A carer can plug an optional push rod into the frame of our child's tricycle; design what receives it. Datum: a point on the axis of the 28 mm main tube, 279 mm ahead of the rear axle and 129 mm above the floor. The main tube slopes down 1° to the rear.

The rod needs a 22 mm bore and at least 35 mm of depth. Its 6 mm spring button pops out to the right, 20 mm below the mouth. The handle is 900 mm above the floor and is pushed horizontally with 50 N. The carer needs 400 mm between the handle and the rear tyres, which end 125 mm behind the axle. It lives outdoors. Yearly need: 400.

Stride room decides the angle. At 42° above the floor the rod reaches 900 mm high about 450 mm behind the tyres; at 45° only 366 mm would be left. The foot is therefore coped to the main tube at 43°, which includes the tube's own slope.

The section is a stock 25 × 1.5 mm mild steel tube with the 22 mm bore that the rod asks for. The push makes 50 N × 770 mm = 38.5 Nm at the root, and 38,500 / 614 mm³ = 63 MPa, well below the steel's yield of 235.

It is 73 mm long from the datum. At such a slant the main tube's wall fills the lower corner, and a square-ended rod still goes in by 41 mm. A 6.5 mm hole through the right wall, 20 mm from the mouth, catches the button with half a millimetre to spare.

The main tube closes the socket's foot. Without drains, rain would stand in it about 24 mm deep, up to the button hole, and rust it from within. A 5 mm hole through each side wall, left and right, centred 18 mm from the datum along the socket's axis, lets out all but the last 1 mm. It takes both, as the main tube's crown parts the water: one hole alone would leave 5 mm on the other side. They are drilled before welding, because a drill sent through afterwards would open the main tube, and they leave 2 mm of wall below them for the weld bead. The push bends the socket about the line through both holes, where the wall carries almost none of the bending, so the 63 MPa stands.

The part in CadQuery (millimetres):

```python
"""Push rod socket. The origin is the brief's datum; z runs up the socket's axis, 42° above the floor to the rear, and +y points to the right."""

import cadquery as cq

SOCKET_RISE = 42
MAIN_SLOPE = 1
MAIN = (28, 2)
SOCKET = (25, 1.5)
SOCKET_L = 73
BUTTON_HOLE, BUTTON_AT = 6.5, SOCKET_L - 20  # takes the spring button of the optional push rod
DRAIN_HOLE, DRAIN_AT = 5, 18  # one each side of the main tube's crown, drilled before welding

d, wall = SOCKET

mate = (
    cq.Workplane("XY")
    .cylinder(100, MAIN[0] / 2)
    .rotate((0, 0, 0), (0, 1, 0), SOCKET_RISE + MAIN_SLOPE)
)

blank = (
    cq.Workplane("XY")
    .circle(d / 2)
    .circle(d / 2 - wall)
    .extrude(SOCKET_L)
    .cut(mate)
)

button_hole = (
    cq.Workplane("XZ", origin=(0, 0, BUTTON_AT))
    .circle(BUTTON_HOLE / 2)
    .extrude(-20)
)

drain_holes = (
    cq.Workplane("XZ", origin=(0, 0, DRAIN_AT))
    .circle(DRAIN_HOLE / 2)
    .extrude(20, both=True)
)

result = blank.cut(button_hole).cut(drain_holes)
```
